- Closes the rear of a vacuum oven's cabinet, carries its fan, and comes off for service.
- Datum: its inner face on the chamber's axis; y left seen from the front, z up, in mm.
- Cabinet: 432.8 wide inside, top at z 215.8, its sides ending 3 behind the datum. Screws 3.5 at y ±202.4, z 0 and ±166; at z 201.8, y 0 and ±166.
- Base: its rear wall lies in the datum plane below z -216.8. Screws at z -224, y 0 and ±166.
- Fan, outside: 120 square, 0.55 kg, bore 115, M4 holes 105 apart, centre z 131. Its lead's grommet, for an 11 hole, at y 81, z 77.
- Earth: an M4 weld stud on the inner face, at y 130, z -100, for the panel and its 115 V fan.
- A vacuum port with a fixed 40 flange stands out on the axis. Two cover plates close round it, screwed at y ±44, z ±9 and ±44.
- A safety switch's reset button lies behind y 160, z 0. A rod may reach it, a finger may not. A blind grommet, for an 11 hole, closes the way in.
- 600 a year.

Service decides the shape. The panel has to come straight off to the rear, over a port flange that stays on the oven, so it is flat and has a 60 mm hole there, 10 mm clear of the flange all round. The two cover plates close that hole, and the panel has eight 2.8 mm pilot holes for their screws.

It is 1.21 mm DC01 steel, laser-cut and powder coated. The earth stud is welded on before coating and masked, as screws through paint are no sure earth. Twelve screws round the edge hold it, and with only a 0.55 kg fan to carry it needs no folds. It measures 431.8 x 445.8 mm, so it drops into the cabinet with 0.5 mm to spare at each side and at the top. Its outer face lies 1.8 mm inside the cover's rear edge. At the bottom it laps 13.7 mm over the base.

The fan's hole is 115 mm, as wide as its bore, so the sheet doesn't throttle the air. The reset hole is 11 mm: wide enough for a rod, too small for a finger.

The part in CadQuery (millimetres):

```python
"""Back panel.

x is the brief's y, y is its z, and z points to the rear. Constants that end in _Z are heights over the bench.
"""

import cadquery as cq

SIDES = (-1, 1)
SHEET = 1.21
EDGE_BREAK = 0.3  # brushed onto the cut edges that a hand meets, on panels too large to tumble
CLEAR = {3: 3.4, 4: 4.5, 5: 5.5, 6: 6.6}
TAPPING_PILOT = 2.8
TAPPING_CLEAR = 4.5
BASE_W = 432
TOP_Z, AXIS_Z = 602, 385
LAP_GAP = 0.4  # at each side of the base, for two bends and two coats; the screws draw the skirt in
FRAME_W = BASE_W + 2 * LAP_GAP
COVER_Z = 154.5
ROOF = TOP_Z - SHEET - AXIS_Z  # inside of the top, over the axis
SKIRT = COVER_Z - AXIS_Z
COVER_SCREW_Z = 161
RAIL_SCREW_INSET = 14
RAIL_SCREWS = (-166, 0, 166)
FAN_Z = 516
FAN_HOLES = 105
FAN_BORE = 115
FAN_LEAD_Y = 81
FAN_LEAD_Z = 462
RESET_GROMMET = (11, 6.4, 14)
PORT_OPENING = 60
PORT_PLATE_SCREWS = [(s * 44, v) for s in SIDES for v in (9, 44)]
CUTOUT_Y = 160
CUTOUT_Z = AXIS_Z
VENT_GROMMET = (11, 6.4, 14)

BACK_SCREWS = [(s * (FRAME_W / 2 - RAIL_SCREW_INSET), v) for s in SIDES for v in RAIL_SCREWS] + [
    (u, v) for v in (ROOF - RAIL_SCREW_INSET, COVER_SCREW_Z - AXIS_Z) for u in RAIL_SCREWS]
PORT_SCREWS = [(s * u, s * v) for s in SIDES for u, v in PORT_PLATE_SCREWS]
FAN_SCREWS = [(s * FAN_HOLES / 2, FAN_Z - AXIS_Z + t * FAN_HOLES / 2) for s in SIDES for t in SIDES]
brushed = True

part = (
    cq.Workplane("XY")
    .moveTo(0, (ROOF - 0.5 + SKIRT) / 2)
    .rect(FRAME_W - 1, ROOF - 0.5 - SKIRT)
    .extrude(SHEET)
    .edges("|Z")
    .fillet(2)
)
if brushed:
    part = part.faces("|Z").edges().chamfer(EDGE_BREAK)

# All holes are drawn after these edges are broken: screws and grommets grip by a square edge, and the fan and the cover plates lie over the two large ones.
result = (
    part.faces(">Z")
    .workplane(origin=(0, 0, 0))
    .pushPoints([(0, 0)])
    .hole(PORT_OPENING)
    .pushPoints([(0, FAN_Z - AXIS_Z)])
    .hole(FAN_BORE)
    .pushPoints(FAN_SCREWS)
    .hole(CLEAR[4])
    .pushPoints([(FAN_LEAD_Y, FAN_LEAD_Z - AXIS_Z)])
    .hole(VENT_GROMMET[0])
    .pushPoints([(CUTOUT_Y, CUTOUT_Z - AXIS_Z)])
    .hole(RESET_GROMMET[0])
    .pushPoints(BACK_SCREWS)
    .hole(TAPPING_CLEAR)
    .pushPoints(PORT_SCREWS)
    .hole(TAPPING_PILOT)
)
```
